A ball screw actuator with a frame 530 mm long needs a roof that keeps dropped screws off its running parts and bears a hand leaning with 100 N; 1,500 a year, indoors. Measured from the frame's motor end and underside, it rests at z 62 on two supports 42 mm wide, at x 146 to 222 and x 512 to 530, with M4 threads at x 211.5 and 520, y ±15, and its ends lie over ledges at y ±23.5, z 64.8. Beneath it run a motor up to z 61 and a carriage 58 mm wide at z 60.5, whose arms pass out sideways with their tops at z 56 to wings that start at y ±40.5, while a flat load plate travels above at z 72. The motor runs on 200 V, so the roof must be earthed, through bare seats on the supports.

The roof has one section along its whole length, so it is extruded in 6063-T6, sawn to 529 mm, drilled in a jig and anodised. The 0.5 mm left at each end takes up the saw's tolerance.

The wall is 3 mm thick and the top lies at z 68. M4 button heads add 2.2 mm, which leaves 1.8 mm under the load plate. The sides slope down to z 58, 2 mm above the carriage's arms, and end at y ±38, inside the wings.

Two lands, each 10 mm wide, hang from the ceiling to z 62. They rest on the supports under the screws, and stiffen the roof between them. Anodising insulates, so afterwards their undersides are sanded bare round the four screw holes, where the supports earth the roof. Over the 290 mm span a 100 N hand bends it about 0.5 mm, and the carriage runs 1.5 mm below the lands. Two fine grooves run along the top.

CAD program (build123d, mm):

```python
"""Top cover."""

from build123d import *

CLEAR = {2: 2.4, 2.5: 2.9, 3: 3.4, 4: 4.5, 5: 5.5}
LENGTH = 530
WIDTH = 100
KNEE_Z = 41
ROOF_Z, ROOF_Y, ROOF_R = 68, 31, 11
GROOVE_Y, GROOVE_W, GROOVE_DEPTH = 24.5, 1, 0.5
COVER_WALL, COVER_LIP_Z, COVER_GAP = 3, 58, 0.5  # a gap at each sawn end
COVER_SCREW_XS, COVER_SCREW_Y = (211.5, 520), 15
COVER_SCREWS = [(x, s * COVER_SCREW_Y) for x in COVER_SCREW_XS for s in (-1, 1)]
COVER_LAND_W = 10
SUPPORT_TOP_Z = 62


def rounded(corners):
    """A face from corners (u, v, radius)."""
    with BuildSketch() as face:
        Polygon(*[c[:2] for c in corners], align=None)
        for radius in sorted({c[2] for c in corners} - {0}):
            places = [Vector(u, v) for u, v, r in corners if r == radius]
            fillet([v for v in face.vertices() if any((Vector(v.X, v.Y) - p).length < 1e-4 for p in places)], radius)
    return face.sketch


def both_sides(half):
    return half + [(-u, v, r) for u, v, r in reversed(half)]


def slope_y(z):
    """Half the outline's width on its slanted shoulder."""
    return WIDTH / 2 + (ROOF_Y - WIDTH / 2) * (z - KNEE_Z) / (ROOF_Z - KNEE_Z)


def rod(d, start, end, mode=Mode.ADD):
    """A cylinder along Z of each current location."""
    with Locations((0, 0, (start + end) / 2)):
        Cylinder(d / 2, abs(end - start), mode=mode)


GROOVE = [(GROOVE_Y + GROOVE_W / 2, ROOF_Z, 0), (GROOVE_Y, ROOF_Z - GROOVE_DEPTH, 0.4), (GROOVE_Y - GROOVE_W / 2, ROOF_Z, 0)]


def cover_section():
    lean = Vector(WIDTH / 2 - ROOF_Y, ROOF_Z - KNEE_Z)
    inset, ceiling = COVER_WALL * lean.length / lean.Y, ROOF_Z - COVER_WALL
    near, far = COVER_SCREW_Y - COVER_LAND_W / 2, COVER_SCREW_Y + COVER_LAND_W / 2
    return rounded(both_sides([
        (near, ceiling, 1), (near, SUPPORT_TOP_Z, 0.5), (far, SUPPORT_TOP_Z, 0.5), (far, ceiling, 1),
        (slope_y(ceiling) - inset, ceiling, ROOF_R - COVER_WALL), (slope_y(COVER_LIP_Z) - inset, COVER_LIP_Z, 0.5),
        (slope_y(COVER_LIP_Z), COVER_LIP_Z, 0.4), (ROOF_Y, ROOF_Z, ROOF_R), *GROOVE]))


with BuildPart() as cover:
    extrude(Plane.YZ.offset(COVER_GAP) * cover_section(), LENGTH - 2 * COVER_GAP, dir=(1, 0, 0))
    with Locations(COVER_SCREWS):
        rod(CLEAR[4], SUPPORT_TOP_Z, ROOF_Z, Mode.SUBTRACT)

result = cover.part
```
